Grip for a 6 g car's driven wheels comes from this part. It goes on a hard plastic rim 4.3 mm wide. The rim is 7.3 mm across at both edges, with a raised band between, 8.2 mm at its inner end and tapering to 8.11 mm at its outer end. The band's ramps start 0.2 mm from each face and are 0.3 mm long.

The axle's centre must ride about 5.35 mm above the floor. A gear of 9.16 mm diameter turns beside the wheel and must stay at least 0.5 mm off the ground.

Pupils fit the tyre by hand, without adhesive, and it must neither creep round nor roll off. Drive force is below 0.05 N for the pair. A hand on the car can load one wheel with 20 N. The surface is a smooth desk or floor, often in hot sun. We need 200,000 a year.

An axle height of 5.35 mm means 10.7 mm outside diameter, which keeps the gear 0.77 mm off the floor. Stretched on, it rides up to 0.1 mm higher.

The tyre holds by its own tension. Its free bore is 3% under the rim everywhere: 7.08 mm at the lips and 7.95 mm in the groove, which narrows with the band to 7.86 mm at its outer end. The groove fits round the band and stops the tyre from walking sideways. To go on, the lips must stretch from 7.08 to 8.2 mm, or 16%, which fingers can manage in a soft rubber.

Black TPE grips smooth surfaces and is injection moulded without a curing step. It is also soft enough to peel off the core that forms the groove, so the tool needs no collapsing core.

About 1.4 mm of rubber lies over the band. The outer edges are rounded to 0.2 mm. How far the tyre flattens under 20 N has to be tested: beyond 0.27 mm the gear comes closer to the floor than the 0.5 mm allowed, and at 0.77 mm it touches.

CAD program (FreeCAD, mm):

```python
"""Rear tyre."""

import math
import FreeCAD as App
import Part
from FreeCAD import Vector

DRAFT = 0.6  # degrees; taken over the full width, it sets how much the groove narrows toward the outer face
SLOPE = math.tan(math.radians(DRAFT))
REAR_TYRE_D, REAR_TYRE_W = 10.7, 4.3
REAR_RIM_D = 7.3
REAR_BAND_D = 8.2
BAND_INSET = 0.2
BAND_RAMP = 0.3
TYRE_STRETCH = 0.03  # the bore is this share under the seat
TYRE_EDGE_R = 0.2


def section(points):
    """A half section (radius, z), to be revolved about z."""
    corners = [Vector(r, 0, z) for r, z in points]
    return Part.Face(Part.makePolygon(corners + corners[:1]))


def seat(rim_d, band_d, width, share=1):
    """Half section of a tyre's seat, from the inner face outward; share shrinks it to the tyre's free bore."""
    r, band, edge = share * rim_d / 2, share * band_d / 2, BAND_INSET + BAND_RAMP
    return [(r, 0), (r, BAND_INSET), (band, edge), (band - SLOPE * width, width - edge), (r, width - BAND_INSET), (r, width)]


outside = REAR_TYRE_D
rim_d = REAR_RIM_D
band_d = REAR_BAND_D
width = REAR_TYRE_W

ring = Part.makeCylinder(outside / 2, width)
ring = ring.makeFillet(TYRE_EDGE_R, [e for e in ring.Edges if isinstance(e.Curve, Part.Circle)])
bore = section([(0, 0), *seat(rim_d, band_d, width, 1 - TYRE_STRETCH), (0, width)])
ring = ring.cut(bore.revolve(Vector(0, 0, 0), Vector(0, 0, 1), 360))

result = ring
Part.show(result)
```
